- The cabinet stands loose on a flat bench on four of these, one under each lower corner, 530 mm apart.
- Each sits centrally under a polyamide corner block, 25 mm square, whose outer lower edges are rounded 1.5 mm. It should not show beyond the block.
- The block is hollow above a 3 mm base, but for a central boss 5.5 mm across that ends 12 mm above the underside.
- Worst load on a front foot: half of the 61 kg on the drawn shelves, a quarter of 38 kg of cabinet and floor load, and 5 kg from the open door: 30.5 + 9.5 + 5 = 45 kg, or 440 N.
- The empty cabinet weighs 18 kg and must not slide when the door is pulled with 45 N.
- Wiped with water and neutral detergent, at -20 to 70 °C.
- 4,000 are needed a year.

To stay put, the empty cabinet needs a friction coefficient of 45 / (18 x 9.81) = 0.25, which rubber on a dry bench normally exceeds. EPDM also stands water and detergent. The foot is pressed in a mould that parts at its top face, and its sides taper by 20° so that it comes out freely.

The top is 20 mm square, which keeps it on the flat of the corner block, 2.5 mm inside the outer faces. The bottom is about 16 mm square. Less its hole and rounded edge, it has some 225 mm² on the bench, so 440 N presses it with 2.0 MPa.

The foot is glued, and a 2.5 mm countersunk screw into the boss holds it if the glue lets go. The 5 mm height is made up round that screw: 2.35 mm of rubber under the head's cone, the cone itself, and a 1.5 mm recess that keeps steel off the bench. How far the rubber squashes under full load is to be tested.

The part in CadQuery (millimetres):

```python
"""Foot. Its top lies on z = 0."""

import cadquery as cq

TIP_R = 0.5
FOOT_W, FOOT_H, FOOT_R, FOOT_TAPER = 20, 5, 3, 20
FOOT_SCREW_D = 2.5
FOOT_SCREW_HEAD = 5
FOOT_SINK = 1.5

outline = cq.Sketch().rect(FOOT_W, FOOT_W).vertices().fillet(FOOT_R)

foot = (
    cq.Workplane("XY")
    .placeSketch(outline)
    .extrude(-FOOT_H, taper=FOOT_TAPER)
    .faces("<Z")
    .edges()
    .fillet(TIP_R)
)

# The screw head sinks in from below
foot = foot.faces("<Z").workplane().hole(FOOT_SCREW_HEAD, FOOT_SINK)
foot = (
    foot.faces("<Z")
    .workplane(offset=-FOOT_SINK)
    .cskHole(FOOT_SCREW_D + 0.2, FOOT_SCREW_HEAD, 90)
)

result = foot
```
